- Takes the current from one end of a fuel cell stack to a lead: 32 A, continuously.
- Datum: the middle of the stack's end; x across, z up, in mm; depth counted from the collector's back toward the cells.
- Cells, 47 wide, press on its front. The stack is drawn together with 5.7 kN.
- A gas seal, 17.2 in diameter, lies at z = −76 at one end of the stack and at z = 76 at the other, and must not be touched.
- Behind it, an insulating plate with a recess 0.5 deep, cut to suit.
- The lead's M3 ring terminal sits at the stack's side, on a face at x = 31.5, at a depth of 13.
- Tie rods pass at x = 26, z = ±28.5.
- Warm, damp air leaves the stack on the side away from the terminal. Twenty a year.

Copper carries the 32 A with little loss. The tab is 12 mm wide and 0.61 mm thick; beside its 3.4 mm screw hole 5.2 mm² remain, or 6 A/mm².

The sheet's thickness also suits the 0.5 mm recess: the collector stands 0.1 mm proud, so the cells press on copper and not on the insulator.

The face measures 44 × 130 mm with 4 mm corners. It stays inside the cells' width and ends 2.4 mm short of the gas seals.

The tab leaves at mid-height, between the tie rods, and bends toward the cells with a 1 mm inner radius. It is 18 mm high, which leaves metal beyond the terminal's hole. Face and tab are one piece, laser cut and bent once, with no joint to heat up. Gold over nickel keeps the contact faces from corroding in damp air.

CAD program (build123d, mm):

```python
"""Collector, drawn lying on its back: X is the brief's x, Y is its z, and Z is the depth from the back toward the cells."""

from build123d import *

CLEAR = {3: 3.4, 4: 4.5, 5: 5.5, 6: 6.6}
UP = (0, 0, 1)
LEFT = (-1, 0, 0)
ON_FACE = (Align.CENTER, Align.CENTER, Align.MIN)
COLLECTOR_W, COLLECTOR_H, COLLECTOR_R, COLLECTOR_T = 44, 130, 4, 0.61
TAB_X, TAB_W, TAB_H, TAB_R, TAB_HOLE_Z = 31.5, 12, 18, 1, 13


def seat(at, way=UP):
    """A place whose Z points the given way."""
    return Plane(origin=at, z_dir=way).location


def boss(d, at, way, length, mode=Mode.ADD):
    with Locations(seat(at, way)):
        Cylinder(d / 2, length, align=ON_FACE, mode=mode)


def hole(d, at, way, depth):
    boss(d, at, way, depth, Mode.SUBTRACT)


def collector_face(play=0):
    """It covers the cells' active field only, and stays clear of the gas ports."""
    with BuildSketch() as face:
        RectangleRounded(COLLECTOR_W + 2 * play, COLLECTOR_H + 2 * play, COLLECTOR_R)
    return face.sketch


with BuildPart() as collector:
    extrude(collector_face(), COLLECTOR_T)
    with BuildSketch(Plane.XZ) as tab:
        t = COLLECTOR_T
        Polygon((0, 0), (TAB_X, 0), (TAB_X, TAB_H), (TAB_X - t, TAB_H), (TAB_X - t, t), (0, t), align=None)
        fillet(tab.vertices().sort_by_distance((TAB_X, 0))[0], TAB_R + t)
        fillet(tab.vertices().sort_by_distance((TAB_X - t, t))[0], TAB_R)
    extrude(amount=TAB_W / 2, both=True)
    hole(CLEAR[3], (TAB_X, 0, TAB_HOLE_Z), LEFT, COLLECTOR_T)

result = collector.part
```
